Two linear axes cross at right angles, carriage to carriage, and this part joins them. The upper axis is a cantilever arm.

From the crossing point, x along the lower axis, y along the upper:
- Lower carriage, 120 mm wide in y: M5 threads 12 mm deep at x ±29 and ±53, y ±55.5. Two 5 mm dowels stand 8 mm up at x -5, y ±54.
- Upper carriage, face down: M5 threads 12 mm deep at x ±61, y ±65. Two 5 mm dowels stand 8 mm down at x ±61, y 12.
- The upper axis, 136 mm wide in x, arrives complete and covers all the plate's holes, so its screws can be reached only from below.
- The arm's roll moment about x is 175 N·m; it weighs about 350 N with its load.
- The axes must come out square without measuring.
- The robot is lifted by hand. 200 a year.

One flat plate, 140 x 140 x 15 mm, does the job. It is milled from 6061-T6 and anodised. Because the robot is lifted by hand, the plate ends at x ±70: neither carriage reaches beyond x ±68. At 180 mm in x it would weigh 0.23 kg more, and the last 20 mm at each end would carry nothing.

The order of fitting sets the holes. The eight lower screws go in first, from above, with their heads sunk 5.5 mm so that the upper carriage lies flat; 9.5 mm of plate stays under them. The four upper screws come from below through plain holes. At y ±65 they lie outside the 120 mm lower carriage, so a key reaches them. Only 2.25 mm of metal is left between these holes and the plate's edge, which is accepted.

The moment puts 175 / 0.13 / 2 = 670 N on each upper M5 and about 390 N on each lower one.

For squareness, each dowel pair enters a reamed hole and a slot, both 0.02 mm over size. The slot runs along the line of its pair, so it forgives an error in spacing but not in angle.

The model, in OpenSCAD:

```openscad
// Adapter plate.

$fn = 96;
eps = 0.01;

CLEARANCE = 5.5;  // for the M5 screws
COUNTERBORE = [10, 5.5];  // across, deep
DOWEL_D = 5;
DOWEL_SLIP = 0.02;
DOWEL_FLOAT = 1;
ADAPTER_L = 140;  // its length ends 2 beyond the upper carriage on each side
PLATE_W = 140;
ADAPTER_T = 15;

// The ears of the narrow and the wide module
NARROW_EAR_U = 55.5;
NARROW_EAR_S = [-53, -29, 29, 53];
NARROW_EAR_DOWEL = [54, 5];  // u, s
WIDE_EAR_U = 61;
WIDE_EAR_S = [-65, 65];
WIDE_EAR_DOWEL = [61, -12];  // u, s

// Places to both sides of the centre line, at each station.
function pairs(u, stations) = [for (s = stations, side = [-1, 1]) [side * u, s]];

// A hole down from the origin, open at its top and bottom.
module through_hole(d, depth) {
    translate([0, 0, -depth - eps])
        cylinder(d = d, h = depth + 2 * eps);
}

// The hole that takes the first dowel of a pair.
module slip_hole(d, depth) {
    through_hole(d + DOWEL_SLIP, depth);
}

// The slot that takes the second; it lies along x, or turned by so many degrees.
module slip_slot(d, depth, turn = 0) {
    rotate(turn)
        hull()
            for (x = [-DOWEL_FLOAT, DOWEL_FLOAT])
                translate([x, 0, 0])
                    through_hole(d + DOWEL_SLIP, depth);
}

// A counterbored clearance hole for a socket cap screw.
module screw_hole(depth) {
    translate([0, 0, -COUNTERBORE[1]])
        cylinder(d = COUNTERBORE[0], h = COUNTERBORE[1] + eps);
    through_hole(CLEARANCE, depth);
}

ADAPTER_X_SCREWS = [for (p = pairs(NARROW_EAR_U, NARROW_EAR_S)) [-p[1], p[0]]];
ADAPTER_Y_SCREWS = pairs(WIDE_EAR_U, WIDE_EAR_S);
ADAPTER_DOWELS = [  // hole, slot, turn
    [[-NARROW_EAR_DOWEL[1], -NARROW_EAR_DOWEL[0]], [-NARROW_EAR_DOWEL[1], NARROW_EAR_DOWEL[0]], 90],
    [[-WIDE_EAR_DOWEL[0], -WIDE_EAR_DOWEL[1]], [WIDE_EAR_DOWEL[0], -WIDE_EAR_DOWEL[1]], 0]
];

module plate() {
    difference() {
        translate([-ADAPTER_L / 2, -PLATE_W / 2, 0])
            cube([ADAPTER_L, PLATE_W, ADAPTER_T]);
        translate([0, 0, ADAPTER_T]) {  // all its holes lie under the upper axis
            for (p = ADAPTER_X_SCREWS)
                translate(p) screw_hole(ADAPTER_T);
            for (p = ADAPTER_Y_SCREWS)
                translate(p) through_hole(CLEARANCE, ADAPTER_T);
            for (dowels = ADAPTER_DOWELS) {
                translate(dowels[0]) slip_hole(DOWEL_D, ADAPTER_T);
                translate(dowels[1]) slip_slot(DOWEL_D, ADAPTER_T, dowels[2]);
            }
        }
    }
}

plate();
```
